Every contactor carries its ratings, terminal diagram and approvals where a fitter can read them before it goes in the panel.
- Place: the flat left wall of the pole housing, moulded in glass-filled polyamide. The clear area is 36 mm front to back and about 100 mm high.
- In front, the area ends at the seam of a removable cap, which must come off without tearing the label. Behind, it ends at a row of slots.
- Neighbouring devices may stand close, so it must add almost nothing to the width.
- It has to stay on and legible for the device's life in warm panel air, with occasional wiping.
- 200,000 a year.

Self-adhesive polyester film suits this: it holds print, stands warmth and wiping, and is only 0.15 mm thick, so the width hardly changes. Paper would be cheaper but would scuff and stain.

I make it 25.5 x 67 mm, with the long side up the wall. That leaves about 10 mm of the 36 mm depth free, so the label can stop short of the cap's seam and clear the slots behind even if it goes on slightly off. It needs no recess in the housing.

The corners are rounded to 1.5 mm, because a sharp corner is where a label starts to lift. The outline is a plain rectangle, cut on a steel-rule die from printed film.

CAD program (build123d, mm):

```python
"""Label."""

from build123d import *

DRAFT = 0.5
LABEL = (25.5, 67, 0.15)
PLANES = {"x": Plane.YZ, "y": Plane.ZX, "z": Plane.XY}


def span(width, middle=0):
    return middle - width / 2, middle + width / 2


def drafted(sketch, ends, along, mode, angle):
    """Extrudes a sketch from ends[0] to ends[1]; it narrows by the draft angle on the way."""
    plane, depth = PLANES[along].offset(ends[0]), ends[1] - ends[0]
    solid = Solid.extrude(plane * sketch.face(), plane.z_dir * depth)
    sides = [f for f in solid.faces() if abs(f.normal_at().dot(plane.z_dir)) < 0.5]
    add(solid.draft(sides, plane, angle if depth > 0 else -angle) if angle else solid, mode=mode)


def pad(x, y, z, mode=Mode.ADD, along="z", r=0, angle=DRAFT):
    """A rectangular pad or pocket between three pairs of limits."""
    u, v, ends = {"x": (y, z, x), "y": (z, x, y), "z": (x, y, z)}[along]
    with BuildSketch(mode=Mode.PRIVATE) as outline:
        with Locations((sum(u) / 2, sum(v) / 2)):
            Rectangle(abs(u[1] - u[0]), abs(v[1] - v[0]))
        if r:
            fillet(outline.vertices(), r)
    drafted(outline.sketch, ends, along, mode, angle)


with BuildPart() as label:
    pad(span(LABEL[0]), span(LABEL[1]), (0, LABEL[2]), r=1.5, angle=0)

result = label.part
```
